- Base plate of a 105 kg laden floor robot; wheels and tools hang below it, the frame stands on it.
- Datum: floor, centre line; y rearward. Underside at z = 186.
- Above: uprights on M6 at x = ±166, y = −65, 25, 115, 205; rear panel on M6 at ±130, 218.
- Below: wheel springs push 404 N each at ±146, 160. The caster carrier stands at y = −205 and reaches the plate's sides.
- Passing through: lift tubes, 28 diameter, at 0, −77 and 0, 210; hose 32 at 71, 223; pipe 20 at −95, −72; leads near ±80, 140, ±76, −122 and −88, 215.
- Cover screws, 4.2, at ±195, −262 and ±228, 254.
- Keep clear for a camera: x = ±90 ahead of y = −262.
- Inside of the cover: x = ±249, y = −292 to 313.
- Wet from below. 2,000 a year.

The plate needs many holes, stiff edges and brackets welded underneath. Laser-cut and bent S235, 3 mm thick, does this; powder coating follows the welding.

Between casters and drive axle it spans 365. Taken as one central load, 1,030 N × 365 / 4 is 94 N m. The side edges are bent down to 33 deep. Those two strips alone have 2 × 3 × 33² / 6 = 1,089 mm³, so they see 86 MPa, well under the steel's 235. The rear edge is bent down 26.

Outside it is 488 wide and ends at y = 306, which leaves 5 or more to the cover. The front is cut back to y = −252 over 200 of width for the camera.

The lift tubes get 34 holes and the pipe a 28 hole. Six rounded windows pass the hoses and leads. Holes of 8.7 take M6 clinch nuts, so the uprights can be screwed down from above. An 8 hole over each wheel spring locates its upper seat.

CAD program (CadQuery, mm):

```python
"""Chassis."""

import cadquery as cq

SIDES = (-1, 1)
PLATE = 3
CHASSIS_Z, CHASSIS_HALF, CHASSIS_FRONT, CHASSIS_REAR = 186, 244, -280, 306  # underside
CHASSIS_TOP = CHASSIS_Z + PLATE
UPRIGHT_X = 178
FRAME_REAR = 232
PANEL_FOOT = (108, 152)
AXLE_Y = 160
ARM_X = 146
DECK_PIVOT_Y = -105
SQUEEGEE_PIVOT_Y = 182
ROD_OFFSET = 28
OVERFLOW = (-95, -72)
OVERFLOW_D = 20

BASE_SCREWS = [(s * x, y) for s in SIDES for x, y in ((195, -262), (228, 254))]
FOOT_SCREWS = [(s * (UPRIGHT_X - 12), y) for s in SIDES for y in (-65, 25, 115, 205)]
PANEL_FOOT_SCREWS = [(s * sum(PANEL_FOOT) / 2, FRAME_REAR - 14) for s in SIDES]
LIFTS = (DECK_PIVOT_Y, SQUEEGEE_PIVOT_Y)
CASE_PIVOTS = [(0, y + ROD_OFFSET) for y in LIFTS]

CLEAR = {3: 3.4, 4: 4.5, 5: 5.5, 6: 6.6, 8: 9}
CLINCH = {4: (5.4, 7.9, 2), 5: (6.4, 8.7, 2), 6: (8.7, 11, 4)}  # shank, body, height


def flange(plane, start, t, height, length):
    """A square flange on the edge of the sheet's outer face; it stands 2 t beyond the edge, and height over that face."""
    return (
        cq.Workplane(plane, origin=start)
        .moveTo(-t, 0)
        .lineTo(0, 0)
        .tangentArcPoint((2 * t, -2 * t), relative=False)
        .lineTo(2 * t, -height)
        .lineTo(t, -height)
        .lineTo(t, -2 * t)
        .tangentArcPoint((0, -t), relative=False)
        .lineTo(-t, -t)
        .close()
        .extrude(length)
    )


def window(x, y, z, r=8):
    """A rounded opening through a level sheet."""
    return (
        cq.Workplane("XY", origin=(sum(x) / 2, sum(y) / 2, z))
        .box(abs(x[1] - x[0]), abs(y[1] - y[0]), 10)
        .edges("|Z")
        .fillet(r)
    )


half, rear = CHASSIS_HALF - 2 * PLATE, CHASSIS_REAR - 2 * PLATE
corners = [(100, -252), (100, CHASSIS_FRONT), (half, CHASSIS_FRONT), (half, rear)]
chassis = (
    cq.Workplane("XY", origin=(0, 0, CHASSIS_Z))
    .polyline(corners + [(-x, y) for x, y in corners[::-1]])
    .close()
    .extrude(PLATE)
)
chassis = chassis.edges("|Z").edges("<Y").edges("<X or >X").fillet(36)
chassis = chassis.edges("|Z").edges(">Y").fillet(28)
chassis = (
    chassis.edges("|Z")
    .edges(cq.selectors.BoxSelector((-101, CHASSIS_FRONT - 1, CHASSIS_Z - 1), (101, -251, CHASSIS_TOP + 1)))
    .fillet(6)
)

side = flange("XZ", (half, 245, CHASSIS_TOP), PLATE, 33, 470)
chassis = chassis.union(side).union(side.mirror("YZ"))
chassis = chassis.union(flange("YZ", (-170, rear, CHASSIS_TOP), PLATE, 26, 340))

for s in SIDES:  # ways for hoses and looms
    chassis = (
        chassis.cut(window((s * 44, s * 102), (186, 262), CHASSIS_Z, 18))
        .cut(window((s * 48, s * 104), (-150, -95), CHASSIS_Z, 12))
        .cut(window((s * 56, s * 104), (112, 170), CHASSIS_Z, 12))
    )

top = cq.Workplane("XY", origin=(0, 0, CHASSIS_TOP))
chassis = chassis.copyWorkplane(top).pushPoints(CASE_PIVOTS).hole(34)
chassis = chassis.copyWorkplane(top).pushPoints([(s * ARM_X, AXLE_Y) for s in SIDES]).hole(8)
chassis = chassis.copyWorkplane(top).pushPoints([OVERFLOW]).hole(OVERFLOW_D + 8)
chassis = chassis.copyWorkplane(top).pushPoints(FOOT_SCREWS + PANEL_FOOT_SCREWS).hole(CLINCH[6][0])
chassis = chassis.copyWorkplane(top).pushPoints(BASE_SCREWS).hole(CLEAR[4])

result = chassis
```
